Seal wanted for a round service cover on a robot's elbow. The cover carries electric valves, and the room behind it is held at 50 Pa or more above a booth with solvent vapour.

Centre of the opening as datum: the cast opening is 160 mm across and left rough. A milled land surrounds it out to 208 mm, the same diameter as the 6 mm thick cover. Six M6 screws sit on a 186 mm circle at equal steps. When they are tight, 1.3 mm should remain between land and cover.

The seal hangs upright while the cover, with its valves and cables, is brought up to it, so it must not slip into the opening. It meets vapour at its rim. Quantity: 150 a year.

The land is flat and milled, so a flat ring is enough; a cord would need a groove cut into a thin lip. I take 1.5 mm NBR sheet, which the 1.3 mm gap squeezes by 13%.

The ring is 206 mm outside and 162 mm inside. Outside, it is cut 1 mm short of the cover. Rubber keeps its volume, so at 1.3 mm the 22 mm band has widened to about 25.4 mm, 1.7 mm at each edge: the rim then stands about 0.7 mm proud of the cover, which costs the seal nothing. Inside, it is cut 1 mm back from the rough cast opening, whose edge may wander; squeezed, it reaches about 0.7 mm past that edge, and the land stays covered across its whole width.

The screws go in only after the cover, so two headless M6 pins in the land's upper threads carry the ring while the heavy cover is offered up; the last two screws then take their place. Six 6.6 mm holes on the 186 mm circle let pins and screws through. They leave 8.7 mm of rubber toward the opening and 6.7 mm toward the rim, so each hole has a sealing band on both sides. The sheet needs one cut and nothing after it.

The model, in build123d:

```python
"""Valve gasket."""

import math
from collections import namedtuple
from build123d import *

LAND = 24
GASKET = 1.5
ELBOW_SIDE = 100
ELBOW_WINDOW = 160
PITCH = {3: 0.5, 4: 0.7, 5: 0.8, 6: 1, 8: 1.25, 10: 1.5, 12: 1.75, 16: 2, 20: 2.5}
TAP_DRILL = {3: 2.5, 4: 3.3, 5: 4.2, 6: 5, 8: 6.8, 10: 8.5, 12: 10.2, 16: 14, 20: 17.5}
CLEARANCE = {3: 3.4, 4: 4.5, 5: 5.5, 6: 6.6, 8: 9, 10: 11, 12: 13.5, 16: 17.5, 20: 22}  # ISO 273 medium
COUNTERBORE = {3: 6.5, 4: 8, 5: 10, 6: 11, 8: 15, 10: 18, 12: 20, 16: 26, 20: 33}
HERE = Location()


def sin(degrees):
    return math.sin(math.radians(degrees))


def cos(degrees):
    return math.cos(math.radians(degrees))


def lift(z):
    return Pos(0, 0, z)


def polar(radius, degrees):
    return radius * cos(degrees), radius * sin(degrees)


def circle(pcd, count, start=0):
    return [polar(pcd / 2, start + 360 * k / count) for k in range(count)]


def outline(points):
    """A sketch through points (x, y); a third number rounds that corner."""
    with BuildSketch() as sketch:
        Polygon(*(p[:2] for p in points), align=None)
        for x, y, radius in (p for p in points if len(p) > 2):
            fillet(sketch.vertices().sort_by_distance((x, y, 0))[0], radius)
    return sketch.sketch


def half(profile, at=HERE):
    """The sketch that is revolved for a turned profile."""
    return outline(profile).face().moved(at * Rot(90, 0, 0))


def raise_(sketch, low, high, at=HERE, mode=Mode.ADD, taper=0):
    """Extrudes a flat sketch from one height of a place to another."""
    extrude(sketch.moved(at * lift(low)), high - low, dir=Plane(at).z_dir, taper=taper, mode=mode)


def oblong(width, height, radius=0, grow=0):
    with BuildSketch() as sketch:
        if radius + grow:
            RectangleRounded(width + 2 * grow, height + 2 * grow, radius + grow)
        else:
            Rectangle(width, height)
    return sketch.sketch


def disc(d, spots=((0, 0),)):
    with BuildSketch() as sketch:
        with Locations(*spots):
            Circle(d / 2)
    return sketch.sketch


Holes = namedtuple("Holes", "kind at d depth through seat above lead core pitch", defaults=(True, None, 0, 0, 0, 0))  # above: stock on the face; core: the cast hole; pitch: of a fine thread


def on(face, spots):
    return tuple(face * (spot if isinstance(spot, Location) else Pos(*spot)) for spot in spots)


def clear(face, spots, screw, depth, sunk=0, above=0):
    """Clearance holes for a screw; sunk is the depth of a counterbore for its head."""
    return Holes("drilled", on(face, spots), CLEARANCE[screw], depth, seat=sunk and (COUNTERBORE[screw], sunk), above=above)


def tap_depth(holes):
    return holes.depth + 3 * PITCH[holes.d]


def cut(*patterns):
    """Cuts patterns of holes and faces out of the piece that is being built."""
    for holes in patterns:
        low = -holes.depth - (0.4 if holes.through else 0)
        if isinstance(holes.d, tuple):
            tool = Solid.extrude(oblong(*holes.d).face().moved(lift(low)), (0, 0, holes.above - low))
        else:
            r = holes.d / 2
            if holes.kind == "sunk":
                mouth = [(holes.seat[0] / 2 + 0.2, 0.2), (r, r - holes.seat[0] / 2)]
            elif holes.seat:
                mouth = [(holes.seat[0] / 2, holes.above), (holes.seat[0] / 2, -holes.seat[1]), (r, -holes.seat[1])]
            elif holes.lead:
                mouth = [(r, holes.above), (r, 0)] * bool(holes.above) + [(r + holes.lead, 0), (r, -holes.lead)]
            else:
                mouth = [(r, holes.above or 0.2)]
            floor = [(r, low)]
            if holes.kind == "tapped" and not holes.through:
                floor += [(TAP_DRILL[holes.d] / 2, low), (TAP_DRILL[holes.d] / 2, -tap_depth(holes))]
            if holes.kind == "reamed" and not holes.through:
                floor += [(r - 0.125, low), (r - 0.125, low - 1)]
            tool = Solid.revolve(half([(0, mouth[0][1]), *mouth, *floor, (0, floor[-1][1])]), 360, Axis.Z)
        add([tool.moved(at) for at in holes.at], mode=Mode.SUBTRACT)


Plate = namedtuple("Plate", "shape thickness holes window low", defaults=((), None, 0))
Hatch = namedtuple("Hatch", "face window spots")  # window: a diameter, or width, height and corner radius


def window(hatch, grow=0):
    return oblong(*hatch.window, grow) if isinstance(hatch.window, tuple) else disc(hatch.window + 2 * grow)


def round_hatch(face, d, count):
    return Hatch(face, d, circle(d + LAND + 2, count, 180 / count))


VALVE_HATCH = round_hatch(lift(ELBOW_SIDE), ELBOW_WINDOW, 6)


def gasket(hatch):
    return Plate(window(hatch, LAND - 1), GASKET, (clear(lift(GASKET), hatch.spots, 6, GASKET),), window(hatch, 1))


plate = gasket(VALVE_HATCH)

with BuildPart() as part:
    raise_(plate.shape, 0, plate.thickness, lift(plate.low))
    if plate.window:
        raise_(plate.window, 0, plate.thickness, lift(plate.low), Mode.SUBTRACT)
    cut(*plate.holes)

result = part.part
```
